Between the fixed rim of a robot's force sensor and its moving tool end there is a gap of 0.7 mm that dust and splashed water must not enter. The rim's face is flat from 48.5 to 57.4 mm diameter, but the ends of some slots break it out to 50.6 mm; opposite it lie the edge of a moving disc, 50 mm in diameter, and the face of the tool housing, from 51 to 56 mm, which tilt together by up to 0.14 mm at the outside. Whatever fills the gap must carry next to no force, as the sensor measures contact at the tool; 1,000 are needed a year.

A rubber ring would seal well, but it would carry part of the tool's force past the sensor. Soft foam hardly resists, so this is a flat foam ring. The foam must be a soft closed-cell grade, as open cells would soak up splashed water and let it through.

It is 1 mm thick and is squeezed by 30% in the 0.7 mm gap. With the tool end fully tilted, the gap opens to 0.84 mm on one side, and the foam is still pressed there by 0.16 mm.

The ring runs from 48.5 to 55 mm diameter. Inside it ends with the rim's flat face, and outside it stays 0.5 mm within the housing's. That puts a 2 mm wide band on the housing and 2.2 mm on the rim outside the slots, and bridges the joint between housing and disc.

A steel-rule die cuts it from sheet, which needs little tooling for 1,000 a year.

The part in build123d (millimetres):

```python
"""Sensor gasket. Shuts the measuring gap, and is too soft to carry load past the sensor."""

from build123d import *

GASKET = 1
SENSOR_GASKET = (48.5, 55)


def profile(*corners, plane=Plane.XY):
    """Half the section of a round piece about the plane's z: corners are (diameter, z) or (diameter, z, chamfer)."""
    spots, points = [Vector(c[0] / 2, 0, c[1]) for c in corners], []
    for k, (corner, p) in enumerate(zip(corners, spots)):
        points += [p + (q - p).normalized() * corner[2] for q in (spots[k - 1], spots[(k + 1) % len(spots)])] if len(corner) > 2 else [p]
    return plane * Face(Wire.make_polygon(points))


def ring(inside, outside, z0, z1, plane=Plane.XY):
    return profile((inside, z0), (outside, z0), (outside, z1), (inside, z1), plane=plane)


with BuildPart() as p:
    revolve(ring(*SENSOR_GASKET, 0, GASKET))

result = p.part
```
